Sits between a coil spring and the steel pad of a swinging wheel arm. Heights are from the pad's upper face.

- Pad: 10 mm thick with a 32 mm hole. A rubber stop strikes its underside at full droop, so nothing may stick out there.
- Coil: 56 mm outside, 45 inside, 190 free, 6 N/mm. It must press with 360 N against a cup 134 mm up.
- A rubber spring inside the coil has a steel foot, 40 mm outside and 25 inside, that hangs 13 mm up. It must meet a flat face after 1 mm of travel.
- A fixed 12 mm rod passes through the middle. As the arm swings, the seat moves up to 5.4 mm sideways against it.
- Greatest load: 0.5 kN from the coil and 2.2 kN from the rubber.
- Dust, no grease. 400 a year.

360 N at 6 N/mm means 60 mm of compression, so the coil is 130 mm long when fitted and the flange under it is 4 mm thick. An 8 mm spigot above the flange centres the coil, 44 mm in its 45 mm bore. Its top is 12 mm up, where the rubber spring's foot lands after 1 mm.

The 25 mm bore leaves 6.5 mm round the rod, 1.1 more than the swing uses. Below, a 31.6 mm plug drops into the pad's hole. It is 8 mm deep, so it stays 2 mm inside the pad's underside.

Acetal lets the coil's end creep and turn without grease and without wearing the pad's paint. The foot presses with 2.2 kN on 766 mm², under 3 MPa, which acetal bears easily. At 400 a year it is turned from rod in two chuckings, and needs no mould.

The model, in CadQuery:

```python
"""Spring seat."""

import cadquery as cq

SEAT_T = 4
SEAT_SPIGOT = 8
SEAT_HOLE = 32
SEAT_BORE = 25


def turned(*points):
    """A round piece, from the (diameter, z) corners of half its section."""
    return (
        cq.Workplane("XZ")
        .polyline([(d / 2, z) for d, z in points])
        .close()
        .revolve(360, (0, 0), (0, 1))
    )


plug, top = SEAT_HOLE - 0.4, SEAT_T + SEAT_SPIGOT
seat = turned(
    (SEAT_BORE, -8),
    (plug - 2, -8),
    (plug, -7),
    (plug, 0),
    (58, 0),
    (58, SEAT_T),
    (44, SEAT_T),
    (44, top - 1),
    (42, top),
    (SEAT_BORE, top),
)

result = seat
```
